Please design the end-stop pin for a robot's elbow. Two go into each arm, so 600 a year.

It stands in a reamed blind hole, 25 mm in diameter and 76 mm deep, in an as-cast A356 boss. Heights are from the boss's face. A steel block sweeps past between 8 and 48 mm and pushes sideways with 13.2 kN at the drive's peak torque. The arm's face passes at 48 mm, so stay below that. The pin also carries a polyurethane sleeve, 38 mm long, which has to slip on from the free end and stay there.

Normal pushes must leave the pin straight. In a crash it should bend before the boss gives way, which we put at about 45 kN. A dealer must then be able to pull it out from the open side and fit a new one.

The neck works as a fuse, so its size is bracketed from both sides. The block meets the sleeve over 8 to 44 mm, on average 20 mm above the neck's root. At 17 mm diameter, 13.2 kN × 20 mm / 482 mm³ gives about 550 MPa. Tempered 42CrMo4 yields near 850 MPa. The neck is fully plastic at 850 × 819 / 20 ≈ 35 kN, below the boss's 45 kN.

The pin is turned from bar, tempered, and ground on its shank. The shank is 75 mm long to spread the load in soft aluminium. Only its upper 30 mm is a press fit, 0.04 mm over; the rest slides, which makes it easier to draw. An M8 thread in the free end takes the puller.

A 28 mm collar, 6 mm thick, seats on the boss. A 20 mm head keeps the sleeve on. Both ends of the neck have 1.5 mm fillets, and the pin stands 46 mm high.

The model, in CadQuery:

```python
"""Elbow pin."""

import math
import cadquery as cq

TIGHT = 0.08
JOURNAL_PLAY = 0.02
DRILL_POINT = 140
BUMPER_D = 28
BUMPER_L = 46
BUMPER_SHANK = 25
BUMPER_IN = 30
NECK = 17  # neck diameter
SEAT = 75  # length in its seat
PULLER, PITCH = 8, 1.25  # thread for a puller
PULLER_DEPTH = 12
PIN_COLLAR = 6
PIN_HEAD = 2
PIN_FILLET = 1.5

BUMPER_FIT = (BUMPER_SHANK + TIGHT / 2) / 2
BUFFER_L = BUMPER_L - PIN_COLLAR - PIN_HEAD

# The shank is tight next to the collar; in a deeper seat, its tail is a close sliding fit.
tail = (BUMPER_SHANK - JOURNAL_PLAY) / 2
neck = NECK / 2
head = neck + PIN_FILLET
collar = BUMPER_D / 2
under_head = PIN_COLLAR + BUFFER_L

steel = (
    cq.Workplane("XZ")
    .moveTo(0, -SEAT)
    .lineTo(tail - 1, -SEAT)
    .lineTo(tail, -SEAT + 1)
    .lineTo(tail, -BUMPER_IN)
    .lineTo(BUMPER_FIT, -BUMPER_IN)
    .lineTo(BUMPER_FIT, 0)
    .lineTo(collar - 0.3, 0)
    .lineTo(collar, 0.3)
    .lineTo(collar, PIN_COLLAR - 0.3)
    .lineTo(collar - 0.3, PIN_COLLAR)
    .lineTo(head, PIN_COLLAR)
    .tangentArcPoint((neck, PIN_COLLAR + PIN_FILLET), relative=False)
    .lineTo(neck, under_head - PIN_FILLET)
    .tangentArcPoint((head, under_head), relative=False)
    .lineTo(head, BUMPER_L - 1)
    .lineTo(head - 1, BUMPER_L)
    .lineTo(0, BUMPER_L)
    .close()
    .revolve(360, (0, 0, 0), (0, 1, 0))
)

# Puller thread, with its pilot hole
r, core = PULLER / 2, (PULLER - PITCH) / 2
point = core / math.tan(math.radians(DRILL_POINT / 2))
pilot = PULLER_DEPTH + 3 * PITCH
puller_thread = (
    cq.Workplane("XZ", origin=(0, 0, BUMPER_L))
    .polyline([(0, 2), (r, 2), (r, -PULLER_DEPTH), (core, -PULLER_DEPTH), (core, -pilot), (0, -pilot - point)])
    .close()
    .revolve(360, (0, 0, 0), (0, 1, 0))
)

result = steel.cut(puller_thread)
```
